- Tells an inductive switch which half of its turn a welding spindle is in.
- Spindle: 20 mm in diameter, upright, turns 195° each way from zero at up to 10 rpm. It has a flat 1 mm deep and 6 mm high.
- Switch: M8, level, pointing at the spindle's axis at the flat's mid-height. Its face is 21 mm from the axis and its rated range 2 mm on steel.
- At zero, seen from above, the flat faces 25° clockwise from the switch. The signal must change there, and again half a turn away.
- A gearbox hub begins 7.5 mm above the switch's axis.
- No load but its own weight; heat and some spatter.
- 100 a year.

The target must be magnetic steel, with two edges exactly half a turn apart. Both come from one flat outline, so it is laser-cut from 6 mm S235, then reamed, tapped and blackened.

Half the rim has a 20 mm radius and passes the switch at 1 mm. That is half its range, which allows for a target narrower than the 8 mm face. The other half is only the hub, at 15 mm radius. There the gap is 6 mm, three times the range, so the switch is surely off.

The two edges lie on one line through the centre, turned 25° from the set screw. With the screw on the spindle's flat, an edge faces the switch at zero and no setting is needed. The side with the bore's lead-in must be on top: upside down the vane fits just as well, but its edges are 50° out.

The M3 thread runs through the hub's 5 mm wall. The 6 mm thickness matches the flat, and its top stays 4.5 mm below the gearbox hub.

The model, in build123d:

```python
"""Home vane: z = 0 is its underside, 3 mm below the switch's axis, and +X runs along the set screw, the way the spindle's flat faces."""

from dataclasses import dataclass
from build123d import *

PITCH = {2.5: 0.45, 3: 0.5, 4: 0.7, 5: 0.8, 6: 1.0, 8: 1.25, 10: 1.5}
TAP_DRILL = {2.5: 2.05, 3: 2.5, 4: 3.3, 5: 4.2, 6: 5.0, 8: 6.8, 10: 8.5}
CLEARANCE = {2.5: 2.9, 3: 3.4, 4: 4.5, 5: 5.5, 6: 6.6, 8: 9.0}
COUNTERBORE = {4: 8.0, 5: 10.0, 6: 11.0}
SUNK_HEAD = 2.24  # ISO 10642: head over thread
LEAD_IN = 0.5
VANE_D, VANE_HUB, VANE_T, VANE_FLAT = 40, 30, 6, 1
SPINDLE_TURN = -25  # from the switch to the spindle's flat at zero; minus is clockwise from above
SPINDLE_D = 20
WAYS = {"+X": (1, 0, 0), "-X": (-1, 0, 0), "+Y": (0, 1, 0), "-Y": (0, -1, 0), "+Z": (0, 0, 1), "-Z": (0, 0, -1)}


@dataclass(frozen=True)
class Holes:
    """Like holes in one face: drilled, tapped, reamed, bored, counterbored or countersunk. d is the screw's size where there is one."""

    kind: str
    way: object
    spots: list
    d: float
    depth: float
    through: bool = False
    sink: float = 0

    @property
    def out(self):
        return Vector(WAYS.get(self.way, self.way))

    @property
    def pilot_depth(self):
        return self.depth + 2 * PITCH[self.d]

    def places(self, lift=0):
        return [Plane(Vector(spot) + self.out * lift, z_dir=self.out).location for spot in self.spots]

    def threads(self):
        return [{"male": False, "d": self.d, "pitch": PITCH[self.d], "from": list(spot), "to": list(Vector(spot) - self.out * self.depth)} for spot in self.spots]

    def outline(self):
        r, z = self.d / 2, -self.depth
        if self.kind == "tapped" and not self.through:
            core = TAP_DRILL[self.d] / 2
            return [(0, 0), (r, 0), (r, z), (core, z), (core, -self.pilot_depth), (0, -self.pilot_depth - 0.6 * core)]
        if self.kind in ("reamed", "bored"):
            return [(0, 0), (r + LEAD_IN, 0), (r, -LEAD_IN), (r, z), (0, z)]
        if self.kind == "counterbored":
            wide, r = COUNTERBORE[self.d] / 2, CLEARANCE[self.d] / 2
            return [(0, 0), (wide, 0), (wide, -self.sink), (r, -self.sink), (r, z), (0, z)]
        if self.kind == "countersunk":
            wide, r = SUNK_HEAD * r, CLEARANCE[self.d] / 2
            return [(0, 0), (wide, 0), (r, r - wide), (r, z), (0, z)]
        return [(0, 0), (r, 0), (r, z), (0, z if self.through else z - 0.6 * r)]


def half_section(points, plane=Plane.XZ):
    with BuildSketch(plane) as sketch:
        with BuildLine():
            Polyline(*points, close=True)
        make_face()
    return sketch.sketch


def drill(*groups):
    for holes in groups:
        tool = Solid.revolve(half_section(holes.outline()).face(), 360, Axis.Z)
        add([place * tool for place in holes.places()], mode=Mode.SUBTRACT)


VANE_BORE = Holes("reamed", "+Z", [(0, 0, VANE_T)], SPINDLE_D, VANE_T, True)
VANE_THREAD = Holes("tapped", "+X", [(VANE_HUB / 2, 0, VANE_T / 2)], 3, (VANE_HUB - SPINDLE_D) / 2 + VANE_FLAT, True)


def vane_outline():
    with BuildSketch() as sketch:
        Circle(VANE_D / 2)
        Rectangle(VANE_D, VANE_D, rotation=-SPINDLE_TURN, align=(Align.CENTER, Align.MIN), mode=Mode.INTERSECT)
        Circle(VANE_HUB / 2)
    return sketch.sketch


with BuildPart() as part:
    extrude(vane_outline(), VANE_T)
    drill(VANE_BORE, VANE_THREAD)

result = part.part
```
